This shaft carries the two tyres on one side of a small field tractor and turns them. From its inner end, a 6205 bearing (25 x 15) sits at 0 to 15 mm, a keyed gear with a 40 mm bore at 22 to 55, and a 6208 bearing (40 x 18) at 118 to 136. The 40 mm bore of the wheel hub fills 136 to 207.5, and an M20 lock nut, 20 high, over a 15 mm washer clamps hub and bearing ring together. The 6208 must locate the shaft. In the worst case 3.5 kN acts at 269 mm, a turn on the spot adds 570 N m of bending, and the drive gives 332 N m. Grease inside, mud outside, 480 a year.

By section alone, the weakest place is the start of the hub's keyway, 139 mm from the inner end. There 3.5 kN x 130 mm plus 570 N m gives about 1.02 kN m. A 40 mm section less a keyway 12 wide and 5 deep sees roughly 190 MPa, which 42CrMo4 takes as a single load with room for shocks. Turning under it without end is another matter, as notches then count.

The collar's corner at 118 mm has a 1 mm radius, because the shaft turns there under about 0.99 kN m. That is 157 MPa before the notch, which a sharp corner would multiply several times, so a crack would start there first. The radius still clears the 1.1 mm corner of the 6208's ring and holds the peak to about 157 x 2.17 = 340 MPa. The end of the hub's keyway is now no better: 1.02 kN m on the full 40 mm section is 163 MPa, and the notch of a milled key seat makes that about 163 x 2.14 = 349 MPa. Both are near what quenched and tempered 42CrMo4 of this size endures without end, and they come only in the worst case.

The shaft is turned from bar, 250 mm long, with milled key seats and ground fits. A 47 mm collar between 55 and 118 mm does two jobs: the gear stops against one side, with a circlip groove on its other side, and the nut pulls hub and bearing ring against the opposite face.

The 40 mm part ends at 205 mm, 2.5 short of the hub's face, so the nut always clamps the hub and never the shaft's own shoulder. The gear seat is 0.05 mm oversize for a press fit, and the hub seat 0.02 under so that the hub comes off. The hub's key seat is 63 mm long, the gear's 28.

The model, in FreeCAD:

```python
"""Axle."""

import FreeCAD as App
import Part
from FreeCAD import Vector

B6205 = (25, 52, 15)
B6208 = (40, 80, 18)
AXLE_SEAT = 385
SNOUT_SEAT = 503
WHEEL_2_AT = 407
WHEEL_2_HUB = 33
AXLE_D = 40
COLLAR_D = 47
COLLAR_FILLET = 1  # clears the 1.1 corner of the 6208's ring
AXLE_END = 590
AXLE_THREAD = 45
HUB_NOSE = SNOUT_SEAT + B6208[2]
AXLE_GROOVE = (37.5, 1.85)
AXLE_RELIEF = (16.4, 5)
WHEEL_2_PRESS = 0.05
BEARING_FIT = 0.01
KEY_GEAR = (12, 8, 28, 5)
KEY_HUB = (12, 8, 63, 5)
KEY_GEAR_AT = 424
KEY_HUB_AT = 555.5


def turned(points):
    """A half section in (radius, z), revolved about Z."""
    corners = [Vector(r, 0, h) for r, h in points]
    face = Part.Face(Part.makePolygon(corners + corners[:1]))
    return face.revolve(Vector(0, 0, 0), Vector(0, 0, 1), 360)


def key_seat(key, shaft_d, z):
    """The outline of a key's seat on its floor; the key stands toward +x."""
    x, r = shaft_d / 2 - key[3], key[0] / 2
    low, high = z - key[2] / 2 + r, z + key[2] / 2 - r
    return Part.Face(Part.Wire([
        Part.LineSegment(Vector(x, r, low), Vector(x, r, high)).toShape(),
        Part.Arc(Vector(x, r, high), Vector(x, 0, high + r), Vector(x, -r, high)).toShape(),
        Part.LineSegment(Vector(x, -r, high), Vector(x, -r, low)).toShape(),
        Part.Arc(Vector(x, -r, low), Vector(x, 0, low - r), Vector(x, r, low)).toShape(),
    ]))


def solid_section(profile):
    """The profile, closed along the axis."""
    return [(0, profile[0][1]), *profile, (0, profile[-1][1])]


def axle_profile():
    """Without its grooves; z = 0 is its tail end. The wheel bearing locates it, and the tail bearing floats."""
    journal, gear, bearing, hub = (B6205[0] + BEARING_FIT) / 2, (AXLE_D + WHEEL_2_PRESS) / 2, (AXLE_D + BEARING_FIT) / 2, (AXLE_D - 0.02) / 2
    collar, end = z(WHEEL_2_AT) + WHEEL_2_HUB, z(AXLE_END) + AXLE_THREAD
    return [(journal - 1, 0), (journal, 1), (journal, B6205[2]), (15.5, B6205[2]), (15.5, B6205[2] + 1), (gear - 1, B6205[2] + 1), (gear, B6205[2] + 2), (gear, collar),
            (COLLAR_D / 2, collar), (COLLAR_D / 2, z(SNOUT_SEAT)), (bearing, z(SNOUT_SEAT)), (bearing, z(HUB_NOSE)), (hub, z(HUB_NOSE)), (hub, z(AXLE_END) - 1),
            (hub - 1, z(AXLE_END)), (10, z(AXLE_END)), (10, end - 2), (8, end)]


def z(station):
    return station - AXLE_SEAT


axle = turned(solid_section(axle_profile()))

# where the 6208's seat meets the collar
seat_corner = [e for e in axle.Edges if isinstance(e.Curve, Part.Circle)
               and abs(e.Curve.Center.z - z(SNOUT_SEAT)) < 1e-4
               and abs(e.Curve.Radius - (AXLE_D + BEARING_FIT) / 2) < 1e-4]
axle = axle.makeFillet(COLLAR_FILLET, seat_corner)

for (d, width), start, outside in ((AXLE_GROOVE, z(WHEEL_2_AT) - AXLE_GROOVE[1], 21), (AXLE_RELIEF, z(AXLE_END), 11)):
    axle = axle.cut(turned([(d / 2, start), (outside, start), (outside, start + width), (d / 2, start + width)]))
for key, at in ((KEY_GEAR, KEY_GEAR_AT), (KEY_HUB, KEY_HUB_AT)):
    axle = axle.cut(key_seat(key, AXLE_D, z(at)).extrude(Vector(6, 0, 0)))

result = axle.removeSplitter()
Part.show(result)
```
